Two ball bearings carry the rocking beam of a rover. This part keeps their outer rings apart inside the housing.

- Housing bore: 47 mm, and 64.5 mm deep to a lip with a 41 mm opening.
- Bearings: 47 mm outside and 12 mm wide. One lies on the lip, the other at the mouth.
- The outer bearing must stand 0.5 mm proud of the housing, so that the cover clamps the stack.
- A sleeve of 31 mm outside diameter turns inside, between the inner rings. Its length will be matched to this part's, so that clamping loads no ball.
- The cover's four M5 screws press the outer rings and this part together. On top of that, up to 730 N passes along the axis from one outer ring to the other.
- The part stands still. It must slide in by hand and touch nothing that turns.
- Six a year.

The length follows from the stack: 64.5 + 0.5 − 2 × 12 = 41 mm. Its end faces are held within 0.02 mm, because an error against the inner sleeve would go straight into the balls.

I turn it from 6061. The outside is 46.8 mm, 0.2 mm under the bore, so it slides in freely and leaves the bearings to locate themselves. The bore is 41 mm, the same as the lip's opening, so both sides of an outer ring are supported over the same width. That leaves 5 mm all round the turning sleeve.

The ring's section is 400 mm². The cover's screws are to be tightened to 2 N m, which gives about 2 kN each. With the 730 N that makes 8.7 kN, which puts 22 MPa on the ring and shortens it by 0.013 mm. 6061-T6 yields at about 240 MPa, so strength is no concern, but at twice that torque the ring would shorten by more than the 0.02 mm that its faces are held to. Steel would be stiffer, but at this torque aluminium is stiff enough at a third of the weight. Small chamfers of 0.3 mm keep burrs off the faces that set the length.

CAD program (CadQuery, mm):

```python
"""Pivot spacer."""

import cadquery as cq

PIVOT_RING_D = 47
PIVOT_RING_W = 12
PIVOT_LIP_D = 41
PIVOT_LIP = 3
HOUSING_L = 68

PIVOT_SPACER_L = HOUSING_L - PIVOT_LIP - 2 * PIVOT_RING_W

result = (
    cq.Workplane("XY")
    .circle((PIVOT_RING_D - 0.2) / 2)
    .circle(PIVOT_LIP_D / 2)
    .extrude(PIVOT_SPACER_L)
    .faces("<Z or >Z")
    .edges()
    .chamfer(0.3)
)
```
